Please hold down a 7.4 kg battery in an underwater vehicle, so that it stays put even with the hull upside down: 73 N.

The battery is 170 mm wide. It stands in a tray whose flanges lie on a rail at each side. Take the top of those flanges as height zero, and the battery's centreline as the middle. A recess, 30.5 mm wide and 10 mm deep, runs across the battery's top; its floor is at 78.5 mm. A foam pad, 150 mm long and 6 mm thick, lies there and should be pressed to 4 mm. Keep below the battery's top, because cables cross it.

M5 threads in the rails lie 105 mm to each side, under 5.5 mm holes in the flanges. There is room out to 135 mm. The space is dry. Each vehicle has four batteries, so we need 16 a year.

A strip bent to a hat shape reaches over the battery and down to both rails in one piece. I cut it by laser from 2.28 mm 5052-H32, which bends well, and bend the feet first.

The strip is 30 mm wide, to lie in the 30.5 mm recess. Its sides stand 170.5 mm apart, a quarter of a millimetre clear of the battery on each side. The crown's underside is 82.5 mm above the feet, which presses the foam to 4 mm. Its top is then 3.7 mm below the battery's.

Upside down, 73 N spread over a 173 mm span bends the crown with 73 × 173 / 8 = 1,580 N·mm. The section modulus is 26 mm³, so the stress is 61 MPa, well below this alloy's yield.

The feet reach 118 mm from the middle, past one 5.5 mm hole each, so the same screws hold strap and tray.

The part in CadQuery (millimetres):

```python
"""Battery strap. X runs across the battery from its centreline, Y up and Z along the hull.

The origin is on the hull's axis, so the top of the tray's flanges, the brief's height zero, is at Y = -58.2.
"""

import cadquery as cq

CLEAR = {3: 3.4, 4: 4.5, 5: 5.5, 6: 6.6, 8: 9, 10: 11}

RAIL, RAIL_X, RAIL_Y = 19.05, 105, 70  # four square rails tie the bulkheads together
RAIL_TOP = RAIL / 2 - RAIL_Y  # of the lower rails
SHEET, SHEET_BEND = 2.28, 2.5
TRAY_BOTTOM = -112
TRAY_EDGE = 118
BATTERY_WIDTH = 170
BATTERY_HEIGHT = 140
BATTERY_FLOOR = TRAY_BOTTOM + SHEET
STRAP_WIDTH, STRAP_SIDE, STRAP_RECESS = 30, BATTERY_WIDTH / 2 + 0.25, 10
PAD_THICK = 6
PAD_SQUEEZE = 2
STRAP_FOOT = RAIL_TOP + SHEET
STRAP_CROWN = BATTERY_FLOOR + BATTERY_HEIGHT - STRAP_RECESS + PAD_THICK - PAD_SQUEEZE


def hat_line(side, crown, foot):
    """One face of a hat section; the strap's feet lie on the tray's flanges."""
    return [(-TRAY_EDGE, foot), (-side, foot), (-side, crown), (side, crown), (side, foot), (TRAY_EDGE, foot)]


def inside_bend(edge):
    """Whether a corner is on the inside of its bend: these lie between the middles of the foot and the crown."""
    return STRAP_FOOT + SHEET / 2 < edge.Center().y < STRAP_CROWN + SHEET / 2


def make_battery_strap():
    under = hat_line(STRAP_SIDE, STRAP_CROWN, STRAP_FOOT)
    over = hat_line(STRAP_SIDE + SHEET, STRAP_CROWN + SHEET, STRAP_FOOT + SHEET)
    strap = cq.Workplane("XY").polyline(under + over[::-1]).close().extrude(STRAP_WIDTH / 2, both=True)

    # bends, without the corners at the ends of the feet
    strap = (
        strap.edges("|Z")
        .filter(lambda e: abs(e.Center().x) < TRAY_EDGE - 1 and inside_bend(e))
        .fillet(SHEET_BEND)
    )
    strap = (
        strap.edges("|Z")
        .filter(lambda e: abs(e.Center().x) < TRAY_EDGE - 1 and not inside_bend(e))
        .fillet(SHEET_BEND + SHEET)
    )

    # rail screws
    holes = (
        cq.Workplane("XZ", origin=(0, STRAP_FOOT + SHEET, 0))
        .pushPoints([(-RAIL_X, 0), (RAIL_X, 0)])
        .circle(CLEAR[5] / 2)
        .extrude(SHEET)
    )
    return strap.cut(holes)


result = make_battery_strap()
```
